We need an armour piece for the chest of a 300 mm toy robot, on the right of its neck. Measure from the robot's middle plane, from the seam between its front and back shells, and from the floor (z).

The ABS chest stands 24.3 mm ahead of the seam at z 235, 19 at z 247 and 11 at z 254, and reaches the seam near z 255. That holds from 19 mm out; nearer the middle it lies further back: at 15 mm out it is 21 mm ahead of the seam at z 237, and 18 at z 240. Below z 235 a prow stands further out: at z 232 it is 31 mm ahead of the seam up to 12 mm from the middle, and 27 mm ahead at 30 mm out. The chest has two 2.5 mm holes, square to the seam plane, through its 1.8 mm wall: 24.4 mm to the right at z 245, and 21.4 mm at z 237.6.

The head turns above z 256.9. A vent panel begins 27.6 mm out at z 235.8 and 30.8 mm out at z 246.2. The back shell must still lift off. Only children's fingers load the piece. Make 100,000 a year.

Only fingers pull at this piece, so looks and a firm seat decide it. I mould it in ABS, which cements well to the ABS chest.

Three faceted blocks merge into one band that starts on the shoulder's top edge and runs down and inward onto the prow. The underside is cut to the chest's own surface, so no edge stands open for a fingernail. Two 2.4 mm pegs reach 3.3 mm below that surface, through the wall and a little beyond. Their 0.1 mm of play is for cement. They point along the mould's opening, so no side core is needed.

The band stops 1 mm ahead of the seam, which leaves the back shell free. Its top at z 256.4 passes 0.5 mm under the head. Edges are rounded by 0.6 mm. It stands about 5 mm ahead of the chest at z 249 and is solid there, so a slight sink mark is possible.

A solid band is thickest 15 mm out at z 237, where it stands 8 mm ahead of the chest, or about 5.5 mm square to its face. That much solid ABS shows a sink mark on the front and misses the looks the piece is for. So I core the lowest block from the underside, along the mould's opening, to a 2 mm wall. The chest closes the pocket, which stays clear of both pegs and passes the lower one by about 1 mm. Round the pegs the band stays solid, at most about 4 mm square to its face, so a slight sink mark is possible there too.

The model, in build123d:

```python
"""Right collar."""

import functools
import math
from build123d import *

FRONT = (0, -1, 0)
BACK = (0, 1, 0)
OUT = (1, 0, 0)
IN = (-1, 0, 0)
UP = (0, 0, 1)
CUT = Mode.SUBTRACT
WALL = 1.8
DRAFT = 1.0
EDGE = 1.0  # radius on the chest's edges; the collar's own is 0.6


def flipped(points):
    return [(-p[0], *p[1:]) for p in points[::-1]]


def whole(points):
    """A symmetric outline or set of corners from its half."""
    return [*points, *(p for p in flipped(points) if p[0])]


def paired(shapes):
    return [*shapes, *(flipped(s) for s in shapes)]


def box(a0, a1, b0, b1, r=0):
    return [(a0, b0, r), (a1, b0, r), (a1, b1, r), (a0, b1, r)]


NECK_Z = 256.5
SHOULDER_Z = 230
PEG_D = 2.4  # the trims' pegs, cemented in holes 0.1 larger
CHEST_SEAM = [(50.8, 243, 0), (52.5, 215, 0), (52, 193, 0)]
BREAST = [*CHEST_SEAM, (38, 181, 0), (47.5, 242, 15), (43, 233, 22.5), (12, 232, 27), (13, 221, 40), (14, 212, 43.5), (35, 213, 38), (16, 188, 36), (39, 195, 22), (42, 191, 12)]
PROW = [(45, 234, 22.8), (45, 232.5, 23.5), (12, 232, 31), (13, 222, 42), (14, 214.4, 45), (18, 214.8, 42), (12, 235.5, 23.5)]
BELLY = [(45.5, 185.5, 0), (35, 175, 0), (13, 160, 0), (45, 199, 0), (42, 186, 12), (30, 191, 28.5), (14, 181.5, 35), (14, 173, 32.6), (11, 162, 27), (32, 175, 18), (14, 194, 35), (41, 199, 17)]
FLANK_SEAM = [(54.2, 196, 0), (54, 190, 0), (48.5, 182, 0), (53, 214, 0), (40, 214, 0), (40, 192, 0)]
FLANK = [*FLANK_SEAM, (48.5, 183, 7), (53, 191, 9), (53, 197, 11), (43, 203, 25), (41, 198, 23), (51, 213, 11)]
YOKE = [(19, 255.5, 0), (50, 251.5, 0), (51, 235, 0), (17, 222, 0), (47, 222, 0), (49.5, 251, 9), (47, 244, 16.5), (42, 235, 24.3), (19, 235, 24.3), (19.5, 254, 11), (19, 247, 19), (41, 247, 19), (42, 224, 24.3), (18, 224, 24.3)]
NECK = [(18.4, NECK_Z, 0), (20, 226, 0), (17.5, NECK_Z - 0.2, 10), (10, NECK_Z - 0.3, 17), (10, 228, 17.3), (19, 228, 10)]
THROAT = [(7, 247, 19.8), (7, 239, 22.5), (23.5, 250.5, 8.8), (10, 250.5, 17.8), (24.5, 238, 14.4), (8, 227, 25), (24.5, 227, 14.4)]
CHEST_CORE = [(45, 249.5, 0), (45, 192, 0), (43, 246, 12), (43, 194, 10), (14, 247, 15), (14, 194, 30), (14, 226, 26)]
SHOULDER_BOSS = [(0, 46), (15, 46), (14.4, 54, 1), (0, 54.6)]  # radius and x
COLLAR = [[(22.3, 256.4, 3), (29.3, 255.6, 3), (22.4, 256.2, 11.5), (28.8, 255.5, 12.5), (19.2, 246, 20.5), (27.8, 246, 21), (22.3, 249, 22), (25.3, 249, 22)],
          [(19.6, 249.5, 19), (28, 249.5, 19.5), (15, 242.5, 20), (24.8, 234.6, 26), (17, 234.2, 27), (22, 247.5, 22.8), (25.5, 247.5, 22.8), (18, 241, 25.5), (23, 237, 28)],
          [(15.4, 242.3, 21), (24.4, 234.8, 26), (4.7, 235, 27), (5.5, 231, 33), (9.7, 229.3, 34.4), (17, 240, 26), (22.3, 236.4, 28.4), (7.3, 234.3, 32.5), (10, 231.5, 35)]]
COLLAR_PEGS = [(24.4, 245), (21.4, 237.6)]
COLLAR_WALL = 2  # left round the pocket in the lowest block


def spot(pull, a, b, depth=0.0):
    """The point (a, b) of the parting plane, depth along the pull."""
    across = (0, a, b) if pull[0] else (a, 0, b) if pull[1] else (a, b, 0)
    return Vector(across) + Vector(pull) * depth


def contour(outline, pull, depth, inset=0.0):
    """An outline as a wire at that depth, moved inward by inset."""
    p = [Vector(*q[:2]) for q in outline]
    hand = math.copysign(1, sum(a.cross(b).Z for a, b in zip(p, p[1:] + p[:1])))
    corners, edges = [], []
    for i, q in enumerate(p):
        a, b = (q - p[i - 1]).normalized(), (p[(i + 1) % len(p)] - q).normalized()
        q = q + Vector(UP).cross(a + b) * (hand * inset / (1 + a.dot(b)))
        if len(outline[i]) > 2 and outline[i][2]:
            r, half = max(outline[i][2] - inset * hand * math.copysign(1, a.cross(b).Z), 0.2), math.acos(a.dot(b)) / 2
            path = [q - a * r * math.tan(half), q + (b - a).normalized() * r * (1 / math.cos(half) - 1), q + b * r * math.tan(half)]
        else:
            path = [q]
        corners.append([spot(pull, v.X, v.Y, depth) for v in path])
    for here, there in zip(corners, corners[1:] + corners[:1]):
        edges += [Edge.make_three_point_arc(*here)] if len(here) == 3 else []
        edges.append(Edge.make_line(here[-1], there[0]))
    return Wire(edges)


def slab(outline, pull, *levels):
    """A ruled solid through an outline at levels (depth, inset)."""
    return Solid.make_loft([contour(outline, pull, *level) for level in levels], ruled=True)


def prism(outline, pull, start, end, draft=0.0, inset=0.0):
    """An outline drawn from depth start to depth end, narrowing by the draft on its way."""
    if draft:
        return slab(outline, pull, (start, inset), (end, inset + abs(end - start) * math.tan(math.radians(draft))))
    return Solid.extrude(Face(contour(outline, pull, start, inset)), Vector(pull) * (end - start))


def post(at, pull, start, end, d, draft=0.0, lead=0.0):
    """A round post or hole of diameter d at depth start, narrowing by the draft toward end, with a lead-in chamfer there."""
    plane, high = Plane(spot(pull, *at, start), z_dir=Vector(pull) * (end - start)), abs(end - start)
    tip = d / 2 - high * math.tan(math.radians(draft))
    solid = Solid.make_cone(d / 2, tip, high, plane) if draft else Solid.make_cylinder(d / 2, high, plane)
    return solid.chamfer(lead, None, solid.edges().sort_by(plane.location.z_axis)[-1:]) if lead else solid


def lathed(profile, at=(0, 0), pull=UP):
    """A turned shape from (radius, depth) or (radius, depth, corner radius) about the pull through at."""
    face = Face(contour(profile, BACK, 0))
    return Plane(spot(pull, *at), z_dir=pull) * Solid.revolve(face, 360, Axis.Z)


@functools.cache
def facets(corners, pull):
    """The planes (normal, distance) round these corners; what would lie under the outline leans out to the parting by the draft."""
    points, up = [spot(pull, *c) for c in corners], Vector(pull)
    lean, rim = math.sin(math.radians(DRAFT)), []
    for run in (sorted(corners), sorted(corners, key=lambda c: (-c[0], -c[1], c[2]))):
        chain = []
        for c in run:
            if chain and chain[-1][:2] == c[:2]:
                continue
            while len(chain) > 1 and (chain[-1][0] - chain[-2][0]) * (c[1] - chain[-2][1]) - (chain[-1][1] - chain[-2][1]) * (c[0] - chain[-2][0]) < 1e-9:
                chain.pop()
            chain.append(c)
        rim += chain[:-1]
    planes = []
    for a, b in zip(rim, rim[1:] + rim[:1]):
        outward, edge = spot(pull, b[1] - a[1], a[0] - b[0]).normalized(), (spot(pull, *b) - spot(pull, *a)).normalized()
        rise = (up - edge * edge.dot(up)).normalized()
        normal = outward * math.sqrt(1 - (lean / rise.dot(up)) ** 2) + rise * (lean / rise.dot(up))
        planes.append((normal, normal.dot(spot(pull, *a))))
    for face in ConvexPolyhedron([*points, *(spot(pull, a, b, -1) for a, b, _ in rim)], mode=Mode.PRIVATE).faces().sort_by(SortBy.AREA, reverse=True):
        normal = face.normal_at()
        if normal.dot(up) > 2 * lean and all(normal.dot(n) < 0.9988 for n, _ in planes):
            planes.append((normal, normal.dot(face.center())))
    return planes


def block(corners, pull, inset=0.0, r=EDGE):
    """A faceted block of armour that stands on the parting plane: with its edges rounded by r, or with its faces moved in by inset."""
    r = 0 if inset else r
    planes = [*((n, d - inset - r) for n, d in facets(tuple(corners), pull)), (-Vector(pull), 1 + inset / 4)]
    faces = []
    for normal, distance in planes:
        frame = Plane(normal * distance, z_dir=normal)
        ring = [tuple(frame.origin + frame.x_dir * a + frame.y_dir * b) for a, b in ((-999, -999), (999, -999), (999, 999), (-999, 999))]
        for (x, y, z), limit in ((tuple(n), d) for n, d in planes if n is not normal):
            over, kept = [p[0] * x + p[1] * y + p[2] * z - limit for p in ring], []
            for p, q, s, t in zip(ring, ring[1:] + ring[:1], over, over[1:] + over[:1]):
                kept += [p] if s < 1e-8 else []
                kept += [tuple(u + (v - u) * s / (s - t) for u, v in zip(p, q))] if s * t < 0 and min(abs(s), abs(t)) > 1e-8 else []
            ring = kept
        faces += [Face(Wire.make_polygon(ring))] if len(ring) > 2 else []
    solid = Solid(Shell(faces))
    return solid.offset_3d([], r, 1e-6) if r else solid


def behind(pull, depth=0.0):
    """All that lies behind the parting plane."""
    return prism(box(-400, 400, -400, 400), pull, depth, depth - 80)


def fused(shapes):
    first, *rest = shapes
    return first.fuse(*rest) if rest else first


def depth_at(shape, at, pull):
    """How high a shape stands over a point of its parting plane."""
    return max(p.dot(Vector(pull)) for p, _ in shape.find_intersection_points(Axis(spot(pull, *at), pull)))


def with_pegs(skin, places, pull):
    """What is cut from a trim that lies on the skin, so that its pegs remain."""
    return skin.cut(*(post(at, pull, 60, depth_at(skin, at, pull) - WALL - 1.5, PEG_D, lead=0.3) for at in places))


def shoulder_bosses(inset=0.0):
    profile = [(max(r - inset, 0), x - inset, *rest[: not inset]) for r, x, *rest in SHOULDER_BOSS]
    return [lathed(profile, (0, SHOULDER_Z), side) for side in (OUT, IN)]


@functools.cache
def chest_skin(inset=0.0):
    blocks = [*map(whole, (BREAST, PROW, BELLY, NECK, THROAT)), *paired([FLANK, YOKE]), *[whole(CHEST_CORE)] * (inset == WALL)]
    return fused([block(corners, FRONT, inset) for corners in blocks] + shoulder_bosses(inset))


def trim(shape, places):
    """An armour piece that lies on the chest, with its pegs."""
    with BuildPart() as piece:
        add(shape)
        add([with_pegs(chest_skin(), places, FRONT), behind(FRONT, 1)], mode=CUT)
    return piece.part


@functools.cache
def make_left_collar():
    with BuildPart() as collar:
        add(trim([block(corners, FRONT, r=0.6) for corners in COLLAR], COLLAR_PEGS))
        add(block(COLLAR[-1], FRONT, COLLAR_WALL), mode=CUT)  # cored from the underside, against a sink mark
    return collar.part


part = make_left_collar()

with BuildPart() as other:
    add(part)
    mirror(about=Plane.YZ, mode=Mode.REPLACE)

result = other.part
```
